A drone's tilting rotor unit plugs into each wing by a hollow axle, and this part receives it. In mm inboard from the wing tip, the axle's shank is 23.96 in diameter and 66 long and bears near both its ends; the wing offers a 6 thick aluminium tip rib with a 26.1 hole and a pair of plywood ribs at 59 to 63 with 26.4 holes. A 3 dowel in the tip rib stands 12.1 forward of the axis and 10.5 above it and takes 10 N m, and two M3 screws enter the axle at 20, from above and below, through spacers of 6 diameter. The rotor lifts 100 N at 45 outboard; cables pass through the middle, and 160 parts a year serve left and right wings alike.

Two separate seats in two ribs would never line up by gluing alone. One turned tube with a single 24 mm bore, cut in one chucking, gives the axle both seats.

- Outside it is 26 mm and it reaches 68 mm in, through both plywood ribs. Glue fills the play in their holes, so the ribs need not be exact.
- The rotor's lift becomes a couple between the ribs: 100 × 48/58 = 83 N at the inner pair. Even if the 1 mm wall carried all 4.8 N m alone, it would see 10 MPa, so 6061 is enough.
- A 37 mm flange, 2 thick, lies behind the tip rib and sets the depth.
- The flange has two dowel holes, mirrored about the chordwise line through the axis, so one part fits both sides.
- A band of 27 mm leaves metal for two milled flats at 20 mm, on which the screws' spacers stand square.
- It is anodised, and abraded where it is bonded.

CAD program (CadQuery, mm):

```python
"""Axle socket. Both seats of the axle are one bore. z = 0 is the wing tip, z points outboard and x aft; its flange lies behind the tip rib, and the dowel clocks it."""

import math
import cadquery as cq

TILT = (-15, 105)  # 0 is hover, 90 cruise
GLUE = 0.1
INCIDENCE = 4
AXLE_AT = (114, 5)
END_RIB = 6
FLANGE_D = 37
SHANK_D = 24
LANDS = (26, 10)
TUBE_D = 26
TUBE_L = 68
TUBE_BACK = 0.2
TUBE_FLANGE = 2
TUBE_LEAD = 0.4
BAND_D = 27
KEY_ANGLE = sum(TILT) / 2 + INCIDENCE  # the dowel lies so many degrees ahead of the wing's upright
DOWEL = (3, 12)
DOWEL_R = 16
CROSS_AT = 20
FLAT_W = 8
M3 = 3.4


def polar(radius, count, start=0):
    return [(radius * math.cos(a), radius * math.sin(a)) for a in (math.radians(start + 360 * k / count) for k in range(count))]


def dowel_at(axle=AXLE_AT, way=1):
    (y, z), = polar(DOWEL_R, 1, 90 + KEY_ANGLE)
    return axle[0] + y, axle[1] + way * z


def cross_seats():
    """The flats of the axle's socket."""
    return [cq.Plane(origin=(0, way * TUBE_D / 2, -CROSS_AT), xDir=(1, 0, 0), normal=(0, way, 0)) for way in (1, -1)]


bore, r, back = SHANK_D / 2, TUBE_D / 2, -END_RIB - TUBE_FLANGE
socket = (
    cq.Workplane("XZ")
    .polyline([(bore, -TUBE_L), (r, -TUBE_L), (r, -LANDS[0]), (BAND_D / 2, -LANDS[0]), (BAND_D / 2, back), (FLANGE_D / 2, back), (FLANGE_D / 2, -END_RIB), (r, -END_RIB),
               (r, -TUBE_BACK), (bore + TUBE_LEAD, -TUBE_BACK), (bore, -TUBE_BACK - TUBE_LEAD)])
    .close()
    .revolve(360, (0, 0), (0, 1))
)
flats = (
    cq.Workplane("XY", origin=(0, 0, -CROSS_AT))
    .pushPoints([(0, way * (r + 1)) for way in (1, -1)])
    .box(BAND_D, 2, FLAT_W)
)
cross = cq.Workplane(cross_seats()[0]).circle(M3 / 2).extrude(-BAND_D)
dowels = (
    cq.Workplane("XY")
    .pushPoints([dowel_at((0, 0), way) for way in (1, -1)])
    .circle((DOWEL[0] + GLUE) / 2)
    .extrude(-TUBE_L)
)

result = socket.cut(flats).cut(cross).cut(dowels)
```
